This panel closes the front of a floor-standing steriliser cabinet, wraps round both front corners, and carries about 400 N of the hanging vessel from a top tray down to a base tray, both spot-welded to it. Taking the middle of its outer face's lower edge as datum, both trays are 458 mm wide and 25 mm high and lie 1 mm behind the face, the upper one ending at 729 mm, under a deck; side panels meet it in a plane 73 mm behind the face, with 0.8 mm between them, where the trays have notches 12 mm deep. It holds a gauge with a 62 mm case at 152 mm right and 653 up, a control housing with four 3.5 mm screws at 152 ± 42 right and 483 ± 111.5 up, a cable grommet for a 28 mm hole at 152 right and 481 up, and, on the right-hand side 28 mm back and 63 up, a tap with a 13.2 mm shank. It is wiped with ethanol; 2,000 a year, without dedicated tools.

A flat sheet would buckle and leave the corners open, so the panel is a channel. The face is 460 mm wide, each side runs back to the seam, and a 12 mm lip turns inward there. The lips stiffen the free edges and drop into the trays' notches. Each stops 0.4 mm short of the seam plane, its half of the gap.

Brushed stainless 304 of 1 mm is ample: the section has more than 500 mm² even through the gauge hole, so 400 N gives less than 1 MPa. It needs no paint that ethanol could lift.

The height is 727 mm, 2 mm short of the deck. All holes are punched in the flat and lie clear of the bends: 62.5 mm for the gauge, 28 for the grommet, four of 4 for the housing's screws, and 13.5 in the right-hand return for the tap. Four plain folds finish it.

The model, in build123d:

```python
"""Front panel, placed as in the cabinet: x to the right, y to the rear, z up from the ground. The brief's datum lies at (0, -230, 70)."""

from build123d import *

WIDTH, FLOOR_Z, DECK_Z = 460, 70, 800
HALF = WIDTH / 2
SKIN = 1
PANEL_TOP = DECK_Z - 3
SEAM_Y, SEAM_GAP, LIP = 157, 0.8, 12
GAUGE_X = 152
GAUGE_Z = 723
GAUGE_CASE = 62
TAP_Y = -202
TAP_Z = 133
PANEL_X, PANEL_Z = GAUGE_X, 553
HOUSING_POSTS = [(x, y) for x in (-42, 42) for y in (-111.5, 111.5)]
PLUG_Y, GROMMET_HOLE = -2, 28
CUT = Mode.SUBTRACT


def folded(corners, t):
    """The section of a sheet, bent at an inner radius of one thickness; the corners lie on its middle plane."""
    with BuildSketch() as section:
        with BuildLine():
            FilletPolyline(*corners, radius=1.5 * t)
        trace(line_width=t)
    return section.sketch


FRONT_HOLES = [((GAUGE_X, GAUGE_Z), GAUGE_CASE + 0.5), ((PANEL_X, PANEL_Z + PLUG_Y), GROMMET_HOLE),
               *[((PANEL_X + x, PANEL_Z + y), 4) for x, y in HOUSING_POSTS]]
FRONT_RETURN_HOLES = [((TAP_Y, TAP_Z), 13.5)]
side = -1
face_holes = FRONT_HOLES
return_holes = FRONT_RETURN_HOLES

middle, seam = HALF - SKIN / 2, SEAM_Y + (SEAM_GAP + SKIN) / 2
half = [(HALF - LIP, side * seam), (middle, side * seam), (middle, side * middle)]
with BuildPart() as part:
    with BuildSketch(Plane.XY.offset(FLOOR_Z)):
        add(folded(half + [(-x, y) for x, y in reversed(half)], SKIN))
    extrude(amount=PANEL_TOP - FLOOR_Z)
    for plane, holes in ((Plane.XZ.offset(-side * HALF), face_holes), (Plane.YZ.offset(HALF), return_holes)):
        with BuildSketch(plane):
            for at, size in holes:
                with Locations(at):
                    Rectangle(*size) if isinstance(size, tuple) else Circle(size / 2)
        extrude(amount=2 * SKIN, both=True, mode=CUT)

result = part.part
```
